A robot joint's output angle has to reach an encoder behind the motor, and a 4.5 mm cable has to pass the same way, through a motor shaft with a 9 mm bore that spins at 750 rpm. From a shoulder in the output hub as zero, the hub offers an 8.02 mm hole 25 mm deep, with a 6 mm hole below the shoulder; a rubber bush's 5.9 mm nose comes up through that and 2.5 mm further. A lip seal turning with the shaft runs on the piece at 30 to 34 mm; it is pushed on over the far end, lip first, and its free lip is 7 mm wide. A 688 bearing with an 8 mm bore sits at 133 to 138 mm, the encoder's hub at 139 to 145 mm, and a slip ring's rotor from 146 mm, closed at 152.6 mm. The only loads are seal and brush drag. The joints need 200 a year.

The seal's lip decides the surface and the material: it rubs at motor speed in grease, so the outside is ground, and 304 doesn't rust under the lip. But it is soft, about 200 HV, where a lip seal asks for 45 HRC, about 450 HV: left bare, the tube would wear a groove there and let grease through the shaft to the brake and encoder. So its outside carries hard chrome of about 900 HV, 0.05 mm thick when finished. Standard 8 x 1 mm tube is then sawn to length, faced, ground to 7.9 mm, chromed to 8.06 mm, and ground to 8 mm h6, which also suits the bearing and both hubs.

A bore of 6 mm takes the cable and the bush's nose and leaves 1 mm of wall. Round the tube, 0.5 mm stays free inside the motor's shaft.

It is bonded into the hub over 25 mm, down on the shoulder, so it needs no thread or pin. At 152 mm long it ends 0.6 mm short of the slip ring's closed end. Both ends are chamfered 0.2 mm inside, where the cable goes in, and the hub's end 0.3 mm outside. The same 0.3 mm would leave the far end 7.4 mm across, 0.4 mm wider than the seal's free lip, which would catch on it and fold or tear. So that end's outer chamfer is 0.6 mm deep and 1.6 mm long, polished and without a burr: it starts at 6.8 mm, still leaves 0.2 mm of flat end, and leaves the slip ring's rotor 4.4 mm of full diameter to sit on.

CAD program (build123d, mm):

```python
"""Standard cable tube."""

import math
from collections import namedtuple
from types import SimpleNamespace as Sizes
from build123d import *

Ring = namedtuple("Ring", "r angles")  # a bolt circle: its radius, and the angle of each hole


def ring(r, count, start=0):
    return Ring(r, [start + k * 360 / count for k in range(count)])


PITCH = {3: 0.5, 4: 0.7, 5: 0.8, 6: 1, 8: 1.25, 16: 1.5}
HEAD = {3: 5.5, 4: 7, 5: 8.5, 6: 10, 8: 13}  # ISO 4762
NIP = 0.15  # stays open beside a clamped ring, so that the screws bear on the ring, which may be 0.1 thin
THREAD_SPARE = 1.3  # beyond a screw's tip
LEAD, EDGE = 0.5, 0.3  # a lead-in chamfer, a broken edge
RETAINER_SPIGOT = 2
TUBE_D = 8  # over hard chrome, 0.05 thick when finished, for the seal's lip
TUBE_BORE = 6
TUBE_STOP = 1.5
HUB_BOSS = 1
MOTOR_LIFT = 7.5
CAM_SUNK = 0.3  # the wave generator's face, under the circular spline's
OLDHAM_WALL = 2
BRAKE_L = 14.5
MOUNT_T = 4
TUBE_END = 12
TUBE_LEAD, TUBE_LEAD_L = 0.6, 1.6  # the far end's lead-in, off the radius and along the tube: it starts under the seal's free lip, which is 7 wide; polished
HEAVY = Sizes(name="heavy", coupling="Heavy coupling", shift=0, bore=60, od=90, width=13, pitch=74.2, roller=4.9, kn=24.3, grams=(173, 127),
              face=-112, flange=8, seal=(70, 78, 5), ring_r=55, shoulder_r=34, shoulder_t=7, root=1.5, retainer=ring(49.5, 8), retainer_screw=(4, 12),
              bolts=ring(24, 8, 22.5), bolt=(6, 25), bolt_thread=10.4, keepers=ring(11, 2, 22.5), dowel=Ring(11, [112.5]), floor=6, windows=(ring(46.5, 6), 14))
LIGHT = Sizes(name="light", coupling="Light coupling", shift=0, bore=40, od=65, width=10, pitch=52, roller=3.8, kn=10.6, grams=(92.7, 67.3),
              face=-103, flange=7, seal=(50, 58, 4), ring_r=41, shoulder_r=23.5, shoulder_t=5, root=1, retainer=ring(36.5, 8), retainer_screw=(3, 10),
              bolts=ring(12, 6, 30), bolt=(4, 20), bolt_thread=8, keepers=ring(16.5, 2), dowel=Ring(16.5, [120]), floor=4, windows=(ring(41, 6), 24))
for b in (HEAVY, LIGHT):
    b.face += b.shift
    b.z = b.face + b.flange  # the bearing's outer side
    b.back = b.z + b.width
    b.flange_end, b.retainer_back = b.z + RETAINER_SPIGOT, b.z - RETAINER_SPIGOT
    b.hub_end, b.mouth = b.flange_end + NIP, b.retainer_back + NIP
    b.retainer_face = b.z - b.seal[2] - 1
    b.root_at = b.bore / 2 + LEAD, b.back - b.root
    b.cup_face = b.back + b.shoulder_t + HUB_BOSS
NEMA24 = Sizes(frame=24, side=60, corner=4, holes=ring(50 / math.sqrt(2), 4, 45), pilot=38.1, pilot_h=1.6, flange=6, shaft=14, rotor=36, screw=(4, 12),
               bearing=6003, seal=(17, 23, 3), drag=0.03, brake=Sizes(name="heavy", torque=1.3, od=56, holes=ring(25, 4, 45), grams=(135, 25)))
NEMA17 = Sizes(frame=17, side=42.3, corner=4.5, holes=ring(31 / math.sqrt(2), 4, 45), pilot=22, pilot_h=2, flange=8, shaft=12, rotor=26, screw=(3, 8),
               bearing=6802, seal=(15, 21, 3), drag=0.02, brake=Sizes(name="light", torque=0.4, od=50, holes=ring(31 / math.sqrt(2), 4, 45), grams=(102, 18)))
SUPPLY_VOLTS, DRIVER_DROP, ROTOR_TEETH = 36, 1, 50
STALL_SHARE = 2 / 3  # a drive is rated at no more than this much of its pull-out torque at top speed


def pull_out(s):
    """What a stepper gives at its joint's top speed before it falls out of step, in N m."""
    speed, constant = math.radians(s.speed * s.ratio), s.holding / (math.sqrt(2) * s.amps)
    impedance = math.hypot(s.ohms, ROTOR_TEETH * speed * s.millihenry / 1000)
    return constant * ((SUPPLY_VOLTS - DRIVER_DROP) / impedance - constant * speed * s.ohms / impedance**2)


STANDARD = Sizes(name="standard", out=HEAVY, motor=NEMA24, stack=65, holding=2.1, amps=5, ohms=0.35, millihenry=1.7, motor_grams=(750, 210), speed=45, ratio=100, efficiency=0.7,
                 size=25, rated=67, od=85, w=10, pcd=75, length=31.8, room=66, boss=40, bore=20, cup_screws=ring(15, 8), cup_screw=(6, 16), d=4, gear_grams=(210, 84, 108, 8, 10),
                 relief_r=41, disc=3, spline_l=16, adapter_l=25, windows=None)
LITE = Sizes(name="lite", out=LIGHT, motor=NEMA17, stack=48, holding=0.55, amps=2, ohms=1.4, millihenry=3, motor_grams=(280, 85), speed=60, ratio=120, efficiency=0.7,
             size=17, rated=24, od=60, w=6.5, pcd=54, length=27.9, room=45, boss=27.2, bore=11, cup_screws=ring(9.5, 6), cup_screw=(5, 12), d=3, gear_grams=(75, 30, 35, 4, 6),
             relief_r=29.3, disc=2.5, spline_l=12, adapter_l=20, windows=(ring(47, 6, 30), 20))
for s in (STANDARD, LITE):
    s.build = s.name.capitalize()  # names the pieces that go with the motor's length
    s.pd = s.size * 2.54  # pitch diameter of the teeth
    s.boss_t = round(0.084 * s.pd, 1)  # the flexspline's boss
    s.hub_top = s.out.cup_face + s.boss_t + s.disc - 0.5
    s.cup_r, s.cam_r = s.room / 2, round(s.pd / 2 + 0.9, 1)  # the room in which the cup flexes, and that over its rim
    s.top = s.out.cup_face + s.length
    s.seat = s.top - s.w  # the circular spline's seat
    s.cam_face, s.hub_r, s.key_h = s.top - CAM_SUNK, s.motor.shaft / 2 + OLDHAM_WALL, round(0.12 * s.w, 1)
    s.web_z, s.slider_z, s.collar_z = (s.seat + round(share * s.w, 1) for share in (0.15, 0.5, 0.72))  # along the input hub: keeper, the cam's web, slider, collar
    s.motor_z = s.top + MOTOR_LIFT
    s.seal_top = s.motor_z - s.motor.pilot_h - NIP
    s.motor_rear = s.motor_z + s.stack
    s.brake_rear = s.motor_rear + BRAKE_L
    s.encoder_z = s.brake_rear + MOUNT_T  # where the encoder's ears and the slip ring's legs stand
    s.tube_z = s.out.hub_end + TUBE_STOP
    s.tube_l = int(s.encoder_z + TUBE_END - s.tube_z)
    s.spline_holes = ring(s.pcd / 2, 12)
    s.adapter_screws = ring(s.pcd / 2, 4)  # these four go through adapter and spline
    s.spline_screws = Ring(s.pcd / 2, [a for a in s.spline_holes.angles if a % 90])
    s.head_room = round(HEAD[s.d] * 1.06, 1)
    s.cup_thread = round(s.cup_screw[1] - s.boss_t - s.disc + 1.5 * PITCH[s.cup_screw[0]], 1)
    s.spline_thread = round(s.adapter_l - MOTOR_LIFT - s.w + THREAD_SPARE, 1)
    s.peak, s.stall = (int((torque - s.motor.drag) * s.ratio * s.efficiency) for torque in (s.holding, pull_out(s)))  # at rest and at top speed, less the two seals' drag
    s.torque = min(int(STALL_SHARE * s.stall), s.rated)


def chamfered(corners):
    """Corners (r, z) or (r, z, chamfer) of a half section, as plain points."""
    points = []
    for k, (r, z, *size) in enumerate(corners):
        if not size:
            points.append((r, z))
            continue
        for r1, z1, *_ in (corners[k - 1], corners[(k + 1) % len(corners)]):
            share = size[0] / math.hypot(r1 - r, z1 - z)
            points.append((r + (r1 - r) * share, z + (z1 - z) * share))
    return points


def half_section(corners):
    with BuildSketch(Plane.XZ) as sketch:
        with BuildLine():
            Polyline(*chamfered(corners), close=True)
        make_face()
    return sketch.sketch


s = STANDARD

with BuildPart() as tube:
    revolve(half_section([(TUBE_BORE / 2, 0, 0.2), (TUBE_D / 2, 0, EDGE), (TUBE_D / 2, s.tube_l - TUBE_LEAD_L), (TUBE_D / 2 - TUBE_LEAD, s.tube_l),
                          (TUBE_BORE / 2, s.tube_l, 0.2)]), Axis.Z)

result = tube.part
```
